- Shuts the underside of a vacuum pump's heater space, where bare 400 V pins end 26 mm above the skirt's lower edge. Nobody may touch them from below.
- Datum: the pump's axis and that lower edge, on which the pump stands in store.
- The skirt round it is rolled, with a bore of 406.3 mm.
- Three M10 coupling nuts end 11 mm above the edge, at 155 mm radius (30°, 150° and 270° from the side outlet). Button-head screws with 5.5 mm heads fit them.
- A Ø4 ceramic pin on the axis ends 6 mm above the edge. It is pushed by hand to reset the overheat switch, with the cover on.
- The cover has no earth wire, so it must be earthed through its screws.
- It comes off with hand tools at each heater change, in 200 mm of free height. It carries only itself, in warm air.
- Make 200 a year.

Nothing presses on this cover, so a flat laser-cut disc of 1.5 mm sheet is enough. It weighs 127,000 mm² × 1.5 mm × 8 g/cm³ = 1.5 kg, which one hand can hold while the screws go in.

Its diameter is 403 mm. That leaves 1.65 mm to the skirt all round: enough for a rolled tube that is not quite round, and far too little for a finger.

It lies against the coupling nuts, with its underside 9.5 mm above the skirt's edge. The screw heads then stay 4 mm clear of the ground. The live pins end 15 mm above it.

The three screw holes are 12 mm, for 1 mm of play a side. The central hole is 8 mm, so the reset pin passes freely and stands out 3.5 mm, where a fingertip finds it. Stainless 304 stays bare, so the screws earth the cover without any paint to scrape off.

CAD program (CadQuery, mm):

```python
"""Bottom cover. Its underside is at z = 0, which is 9.5 mm above the skirt's lower edge."""

from math import cos, radians, sin
import cadquery as cq

BORE = 400
WALL = 3
BODY_D = BORE + 2 * WALL  # outside of the pump's body, 0.3 less than the skirt's bore
STUDS = [(155, 30), (155, 90), (75, 60)]
STUD_HOLE = 12
RESET_HOLE = 8
THIRDS = (0, 120, 240)
SHEET = 1.5
EDGE_GAP = 0.5


def polar(r, angle):
    return r * cos(radians(angle)), r * sin(radians(angle))


STUD_PLACES = [polar(r, a + third) for r, a in STUDS for third in THIRDS]
COVER_PLACES = STUD_PLACES[:3]

result = (
    cq.Workplane("XY")
    .circle(BODY_D / 2 - 3 * EDGE_GAP)
    .circle(RESET_HOLE / 2)
    .pushPoints(COVER_PLACES)
    .circle(STUD_HOLE / 2)
    .extrude(SHEET)
)
```
